The rear end of a battery rail cart needs an upright closing member. It joins the two wheel beams and holds up the deck's end between them.

Datum: the cart's centreline, and the underside of the frame.
- Wheel beams: outer faces at ±893 mm, inner webs' middles at ±603. Their ends are welded to this part.
- The deck is 12 mm thick. Its underside is 262 mm up and is welded along the top.
- Three ribs, 20 mm thick and 80 deep, end here under the deck at 0 and ±280. Each outer one brings up to 32 kN down.
- Loads on the deck's corners bend this part hardest: up to 24.2 kN m all the way between the wheel beams, with the top in tension.
- Gas from lead-acid cells must leave here, high up, through at least 90 cm² (EN 62485-3).
- Buffer plates are welded to its outside, over the wheel beams.
- 50 a year, indoors.

Between the wheel beams this part is a beam on edge, with the deck as its top flange.

I use one S235 plate, 262 high and 12 thick, cut by laser with all its holes. At 1,806 long it passes each wheel beam by 10 mm, which leaves a ledge for the outside weld.

For the gas there are eight 40 mm holes, 100 cm² in all. Their middles are 228 mm up, so 14 mm of plate remains above them for the deck's weld. At ±60, ±140, ±330 and ±410 they miss the three ribs.

The holes weaken the upper edge, so I check the section there. With a 100 mm strip of the deck it has 200 cm³, and 24.2 kN m gives 121 MPa. The yield is 235.

CAD program (FreeCAD, mm):

```python
"""Rear plate."""

import FreeCAD as App
import Part
from FreeCAD import Vector

GAUGE = 1435
RAIL_HEAD = 51
TRACK_X = (GAUGE + RAIL_HEAD) / 2
DECK_TOP = 450
PLATE = 12
BEAM_H = 250
BEAM_TOP = DECK_TOP - PLATE
BEAM_FOOT = BEAM_TOP - BEAM_H
FRAME_BOTTOM = BEAM_FOOT - PLATE
WELD_LAND = 10
WHEEL_BEAM_W = 300
BEAM_OUTER = TRACK_X + WHEEL_BEAM_W / 2
VENT_D, VENT_Z = 40, 404  # 100 cm2 high in the rear plate let the cells' gas out (EN 62485-3 asks 90)
VENTS_X = (-410, -330, -140, -60, 60, 140, 330, 410)


def end_plate():
    half_width = BEAM_OUTER + WELD_LAND
    return Part.makeBox(2 * half_width, BEAM_H + PLATE, PLATE, Vector(-half_width, 0, 0))


plate = end_plate()
vents = [
    Part.makeCylinder(VENT_D / 2, PLATE + 2, Vector(x, VENT_Z - FRAME_BOTTOM, -1))
    for x in VENTS_X
]
plate = plate.cut(vents)

result = plate
Part.show(result)
```
